A sheet-metal console on a crawler's left side carries an arm pad and the battery switch. This part closes its outer side and hangs the whole console on the frame.

Coordinates are (y rearward, z above ground), in mm.
- Upper strip, outer face: (798, 1150), (1265, 1150), (1320, 1092), (1462, 1092), (1462, 975).
- Lower strip, outer face: from there to (1420, 942), (1070, 942), (985, 1005), (985, 1040), (910, 1040). Both are 3 mm sheet, 125 mm wide, with 4 mm inside bends, and are welded to this part.
- Frame bracket: 8 mm steel, flat against the part's inner face, y = 795 to 905, z = 945 to 1,142. M8 threads at (820, 1120), (820, 1090), (820, 1060) and (888, 1066).
- A person leans on the pad with 600 N, at worst at y = 1,150. The pad's middle lies 42.5 mm inboard of the part's inner face.
- Rain; clothing brushes past. 25 a year.

The console hangs from its front end, so this wall is its main beam. It is cut by laser from 3 mm DC01, the same gauge as the strips, which makes the seam easy to weld.

Its outline follows the strips, with 7 mm corners, the outer radius of most of their bends. In front of the lower strip's end it runs on to y = 798 as a tongue 110 mm high, which lies on the bracket's upper part and takes the four bolts.

600 N at y = 1,150 turns the console about the bolts with 188 N m. The rear bolt, set apart from the other three, takes the largest share: about 1.9 kN, or 80 MPa on the edge of its hole. Through that hole the tongue alone sees 157 N m / 5,350 mm³ = 29 MPa in bending.

The pad's middle is 44 mm inboard of the wall's, so the load also twists the tongue, with 26 N m. The upper strip, welded along the tongue's top, makes an angle with it, 110 + 125 mm long and 3 mm thick: 3 × 26,400 N mm / (235 mm × 9 mm²) = 37 MPa in shear. Together that is about 70 MPa, half the 140 MPa at which the softest DC01 yields.

The holes are 9 mm, so the welded box still finds its threads. Both faces' edges are brushed before welding and powder coating.

The part in build123d (millimetres):

```python
"""Console outer wall."""

from math import dist
from build123d import *

LEFT = (1, 0, 0)
BACK = (0, 1, 0)
UP = (0, 0, 1)
CLEAR = {3: 3.4, 4: 4.5, 5: 5.5, 6: 6.6, 8: 9, 10: 11, 12: 13.5, 16: 17.5}
EDGE_BREAK = 0.3  # on the cut edges of both faces
POST_Y = (715, 795)
CONSOLE_T = 3
CONSOLE_TOP = [(POST_Y[1] + 3, 1150), (1265, 1150), (1320, 1092), (1462, 1092), (1462, 975)]
CONSOLE_BOTTOM = [(1462, 975), (1420, 942), (1070, 942), (985, 1005), (985, 1040), (910, 1040)]
CONSOLE_BOLTS = [(820, 1120), (820, 1090), (820, 1060), (888, 1066)]
CUT = Mode.SUBTRACT


def across(axis, at):
    return {"x": Plane.YZ.offset(at), "y": Plane.XZ.offset(-at), "z": Plane.XY.offset(at)}[axis]


def along(axis):
    return {"x": LEFT, "y": BACK, "z": UP}[axis]


def outline(plane, corners):
    """A sketch of one closed outline."""
    area = sum(a[0] * b[1] - a[1] * b[0] for a, b in zip(corners, [*corners[1:], corners[0]]))
    with BuildSketch(plane) as sketch:
        Polygon(*[c[:2] for c in (corners if area > 0 else corners[::-1])], align=None)
        for radius in sorted({c[2] for c in corners if len(c) > 2 and c[2]}):
            spots = [c[:2] for c in corners if c[2:] == (radius,)]
            fillet([v for v in sketch.vertices() if any(dist((v.X, v.Y), spot) < 1e-4 for spot in spots)], radius)
    return sketch.sketch


def plate(axis, start, end, corners, mode=Mode.ADD):
    extrude(outline(across(axis, start), corners), end - start, dir=along(axis), mode=mode)


def circles(plane, d, centres):
    with BuildSketch(plane) as sketch:
        with Locations(*centres):
            Circle(d / 2)
    return sketch.sketch


def bosses(axis, start, end, d, centres=((0, 0),), mode=Mode.ADD):
    extrude(circles(across(axis, start), d, centres), end - start, dir=along(axis), mode=mode)


def holes(axis, start, end, d, centres=((0, 0),)):
    bosses(axis, start, end, d, centres, CUT)


def break_edges(sheet, size, open_d=0):
    """Chamfers the outline and openings of a sheet piece on both faces, and the round holes of diameter open_d, which nothing covers. Size 0 leaves it as cut."""
    if not size:
        return
    faces_at = {}
    for face in sheet.faces():
        for edge in face.edges():
            faces_at.setdefault(edge, []).append(face)
    skin, rims = list(sheet.faces().sort_by(SortBy.AREA)[-2:]), []
    for face in skin:
        for edge in face.edges():
            other = next(f for f in faces_at[edge] if f != face)
            if other.normal_at(edge @ 0.5).dot(face.normal_at(edge @ 0.5)) < 0.999:
                rims.append(edge)
            elif other not in skin:
                skin.append(other)
    chamfer([edge for edge in rims if not edge.is_closed or round(2 * edge.radius, 2) == open_d], size)


def console_wall(front):
    plate("x", 0, CONSOLE_T, [(front, CONSOLE_TOP[0][1]), *[(*c, 7) for c in CONSOLE_TOP[1:] + CONSOLE_BOTTOM[1:-1]], (front, CONSOLE_BOTTOM[-1][1])])


edge = EDGE_BREAK

with BuildPart() as part:
    console_wall(CONSOLE_TOP[0][0])
    holes("x", 0, CONSOLE_T, CLEAR[8], CONSOLE_BOLTS)
    break_edges(part, edge)

result = part.part
```
